- Holds the front support roller of a floor robot and swivels freely through full turns.
- Datum: swivel axis, heights from the floor.
- Swivels on a 4 mm steel stem, which is fixed in this part from 23.8 mm up. The part bears upward on the chassis at 31.3 mm.
- It turns in a round well, 47 mm across at the mouth.
- Roller: a barrel 22 mm across in the middle, 16 at its ends, 22.8 long. Its axis is level, 11 mm up and 7.5 mm off the swivel.
- Roller pin: steel, 2.5 by 30 mm. The roller must come out for cleaning without tools that turn screws.
- Load: up to 15 N upward on the roller; it hangs free when the robot is lifted.
- Hair and grit from the floor.
- 100,000 a year.

Hair is what stops casters, so the fork is a closed bowl from which only the roller's underside shows: its lowest 5 mm near the swivel, and about 10 mm on the far side, where the bowl's round edge rises. The bowl's radius of 21.5 mm leaves nearly 2 mm to the well's wall. Inside, the roller has about 0.2 mm at each end and 0.6 mm at its crown.

The pin clicks in from below through throats of 2.3 mm. The weight presses it up into the closed side of its seats, so the throats only hold the roller when the robot is lifted. Each seat carries about 2.7 mm of pin: 15 / (2 × 2.7 × 2.5) = 1.1 MPa.

Acetal suits this. It springs open for the pin and slides well on the chassis, where a boss 8.4 mm across takes the thrust. The stem is pressed into a 3.94 mm bore, 7.5 mm long.

Injection moulding makes bowl, roller room and seats in one piece with 1.8 mm walls. The throats' lips are small enough to strip off the core.

The part in build123d (millimetres):

```python
"""Caster fork."""

import math
from build123d import *

DRAFT = 0.55
COVE = 1.0
FORK_R = 21.5
TRAIL = 7.5
ROLLER_D = 22
ROLLER_END = 16
ROLLER_L = 22.8
FORK_TOP = 25
CASTER_ROOF = 31.3
STEM_D = 4
CASTER_PIN = 2.5
CASTER_THROAT = 2.3


def outline(points):
    """A face inside corners (x, y), or (x, y, radius) where rounded."""
    corners = list(points)
    if sum(a[0] * b[1] - a[1] * b[0] for a, b in zip(corners, corners[1:] + corners[:1])) < 0:
        corners.reverse()
    face = Face(Wire.make_polygon([p[:2] for p in corners]))
    for x, y, *r in corners:
        if r and r[0]:
            face = face.fillet_2d(r[0], [face.vertices().sort_by_distance((x, y, 0))[0]])
    return face


def rect(x0, x1, y0, y1, r=0):
    return outline([(x0, y0, r), (x1, y0, r), (x1, y1, r), (x0, y1, r)])


def disc(d, at=(0, 0)):
    return Face(Wire.make_circle(d / 2, Plane((*at, 0))))


def one(shape):
    """The single face that a combination of sketches leaves."""
    return max(shape.faces(), key=lambda f: f.area)


def prism(sketch, z0, z1, draft=DRAFT, on=Plane.XY):
    """The sketch at z0 of a plane, drawn to z1, its sides leaning in by the draft."""
    solid = Solid.extrude(one(sketch).moved(Pos(0, 0, z0)), (0, 0, z1 - z0))
    if draft:
        walls = [f for f in solid.faces() if abs(f.normal_at().Z) < 0.5]
        solid = solid.draft(walls, Plane((0, 0, z0), z_dir=(0, 0, z1 - z0)), draft)
    return solid.moved(on.location)


def turned(profile, at=(0, 0), z=0):
    """A profile of (r, z) corners, or a face, revolved about an upright axis. The seam lies off the planes of symmetry."""
    face = profile if isinstance(profile, Face) else outline(profile)
    return Solid.revolve(face.moved(Plane.XZ.location), 360, Axis.Z).moved(Location((*at, z), (0, 0, 93)))


def section(sketch, y0, y1):
    """A side view (x, z) drawn from y0 to y1."""
    return prism(sketch, -y0, -y1, 0, Plane.XZ)


def vault(x, z, r, y0, y1, z0):
    """A round arch about an axis along y, with drafted legs and ends from z0."""
    foot = r + (z - z0) * math.tan(math.radians(DRAFT))
    arch = Face(Wire([Edge.make_three_point_arc((x + r, z), (x, z + r), (x - r, z)), *Wire.make_polygon([(x - r, z), (x - foot, z0), (x + foot, z0), (x + r, z)], close=False).edges()]))
    return section(arch, y0 - 1, y1 + 1) & prism(rect(x - 2 * r, x + 2 * r, y0, y1), z0, z + r + 1)


def many(sketches):
    return sketches if isinstance(sketches, list) else [sketches]


def pad(sketches, z0, z1, draft=DRAFT, on=Plane.XY):
    add([prism(s, z0, z1, draft, on) for s in many(sketches)])


def pocket(sketches, z0, z1, draft=DRAFT, on=Plane.XY):
    add([prism(s, z0, z1, draft, on) for s in many(sketches)], mode=Mode.SUBTRACT)


def bosses(points, d, z0, z1, draft=DRAFT):
    """Drafted posts from z0, d across at their free end z1."""
    pad([disc(d + 2 * abs(z1 - z0) * math.tan(math.radians(draft)), p) for p in points], z0, z1, draft)


def holes(points, d, z0, z1, draft=0):
    pocket([disc(d, p) for p in points], z0, z1, draft)


def cut(solids):
    add(solids, mode=Mode.SUBTRACT)


def pin_seat(pin, throat, at, y0, y1):
    """A seat for a pin along y, which clicks in through a narrower throat below."""
    x, z = at
    mouth = outline([(x - throat / 2, z), (x - throat / 2, z - pin / 2 - 0.3), (x - pin / 2 - 0.4, z - 8), (x + pin / 2 + 0.4, z - 8), (x + throat / 2, z - pin / 2 - 0.3), (x + throat / 2, z)])
    return section(one(disc(pin, at) + mouth), y0, y1)


def roller_room(grow):
    x, y, end = ROLLER_D / 2 + 0.7 + grow, ROLLER_L / 2 + 0.3 + grow, ROLLER_END / 2 + 0.9 + grow
    return outline([(TRAIL - x, -5), (TRAIL - end, -y), (TRAIL + end, -y), (TRAIL + x, -5), (TRAIL + x, 5), (TRAIL + end, y), (TRAIL - end, y), (TRAIL - x, 5)])


low, wide, top, wall, roof = 5, 16, FORK_TOP, 1.8, ROLLER_D + 0.8
dome = lambda w: turned([(0, low + w), (FORK_R - w - 0.3, low + w, wide - low - w), (FORK_R - w, top + w), (0, top + w)])
with BuildPart() as p:
    add(dome(0))
    cut(dome(wall))
    inside = dome(0.9)
    add(prism(roller_room(wall), low, roof + wall) & inside)
    add(prism(rect(TRAIL - 2.8, TRAIL + 2.8, -18, 18), low, ROLLER_D / 2 + 3) & inside)
    bosses([(0, 0)], STEM_D + 4.4, roof + 0.5, CASTER_ROOF)
    room = prism(roller_room(0), low - 1, roof)
    cut(room.fillet(COVE, room.edges().group_by(Axis.Z)[-1] + room.edges().group_by(Axis.Z)[1]))
    cut(vault(TRAIL, ROLLER_D / 2, 3.3, -ROLLER_L / 2 - 0.9, ROLLER_L / 2 + 0.9, low - 1))  # the roller's hub, which bears its gate, runs free
    cut(pin_seat(CASTER_PIN, CASTER_THROAT, (TRAIL, ROLLER_D / 2), -15.2, 15.2))
    holes([(0, 0)], STEM_D - 0.06, roof + 1, CASTER_ROOF)

result = p.part
```
